A tracked load carrier has a welded steel hull with a load deck above it. This member runs lengthwise along the top of one hull wall, is welded to it, and takes five deck screws.

Distances are from its front end:
- Front: butts squarely against a 30 mm square cross tube.
- Rear: meets a plate whose top leans forward 21.5° from vertical, at 1,443 mm at mid-height.
- Posts 30 mm wide support it at 118, 345, 931 and 1,118 mm.
- Cross tubes, 30 mm square, meet its inner side at 308, 931 and 1,378 mm, flush on top.
- M6 deck screws enter from above at 363, 533, 703, 873 and 1,043 mm. Each presses down with 690 N.
- A 14 mm foam seal lies along its top. No water may pass the screw threads.
- 120 a year.

The long gap between the posts at 345 and 931 mm decides the section. Four screws load it. Taken as simply supported, without help from the hull wall, it sees about 175 N m.

I use 30 × 30 × 2 mm square tube in S235, which lies flush with the cross tubes. Through a screw hole its section modulus is about 1,480 mm³, so the stress is 118 MPa against a yield of 235.

The walls are too thin to tap for M6. Five 9 mm holes through the top wall take closed rivet nuts, which keep water out of the tube. The lower wall stays whole.

The tube is sawn square in front and mitred at 21.5° behind, so that it meets the leaning plate without a gap to fill. Sawing and drilling are all it needs before welding.

The model, in CadQuery:

```python
"""Top rail.

Y runs to the rear and Z up. The front end lies at Y = -638, so a distance from it is Y + 638; X = 0 and Z = 0 lie in the middle of the tube's section.
The cover is the steel sheet between this tube and the deck; its rear face is parallel to the leaning plate, and heights on it are taken from the ground.
"""

import math
import cadquery as cq

RIVET_NUTS = {4: (6, 9, 16, 5, 12.5), 6: (9, 13, 23, 7.5, 19)}  # closed ones: hole, head, length, start and end of the thread
COVER_T = 1.5
COVER_TOP = 645
COVER_RIM = 490
TAIL_Y = 867
TAIL_LEAN = 21.5
RAIL_Y = 65
RAIL_SCREWS = [170 * k for k in range(-2, 3)]
WALL = 2.5
SEAL_GAP = 5
TUBE, TUBE_WALL = 30, 2
TOP_TUBE_Y = (-653, -330, 293, 740)
FRAME_TOP = COVER_TOP - COVER_T - SEAL_GAP
FRAME_FRONT = TOP_TUBE_Y[0] - TUBE / 2
REAR = cq.Plane((0, TAIL_Y, COVER_RIM), (-1, 0, 0), (0, math.cos(math.radians(TAIL_LEAN)), math.sin(math.radians(TAIL_LEAN))))  # the cover's rear face
COVER_INSET = COVER_T + SEAL_GAP


def tail_y(z, inset=0):
    """The cover's rear face, or a plane so far inside it, at height z."""
    lean = math.radians(TAIL_LEAN)
    return TAIL_Y - (z - COVER_RIM) * math.tan(lean) - inset / math.cos(lean)


def rounded_bar(size, radius, start, length):
    return (
        cq.Workplane("XZ", origin=(0, start, 0))
        .rect(size, size)
        .extrude(-length)
        .edges("|Y")
        .fillet(radius)
    )


TOP_RAIL_START, TOP_RAIL_END = FRAME_FRONT + TUBE, tail_y(FRAME_TOP - TUBE / 2, COVER_INSET + WALL)
LENGTH = TOP_RAIL_END + TUBE - TOP_RAIL_START

rear_cut = (
    cq.Workplane(cq.Plane((0, TOP_RAIL_END, 0), REAR.xDir, REAR.zDir))
    .rect(3 * TUBE, 3 * TUBE)
    .extrude(3 * TUBE)
)
screw_holes = (
    cq.Workplane("XY", origin=(0, RAIL_Y, 0))
    .pushPoints([(0, y) for y in RAIL_SCREWS])
    .circle(RIVET_NUTS[6][0] / 2)
    .extrude(TUBE)
)

result = (
    rounded_bar(TUBE, 1.5 * TUBE_WALL, TOP_RAIL_START, LENGTH)
    .cut(rounded_bar(TUBE - 2 * TUBE_WALL, 0.5 * TUBE_WALL, TOP_RAIL_START, LENGTH))
    .cut(rear_cut)
    .cut(screw_holes)
)
```
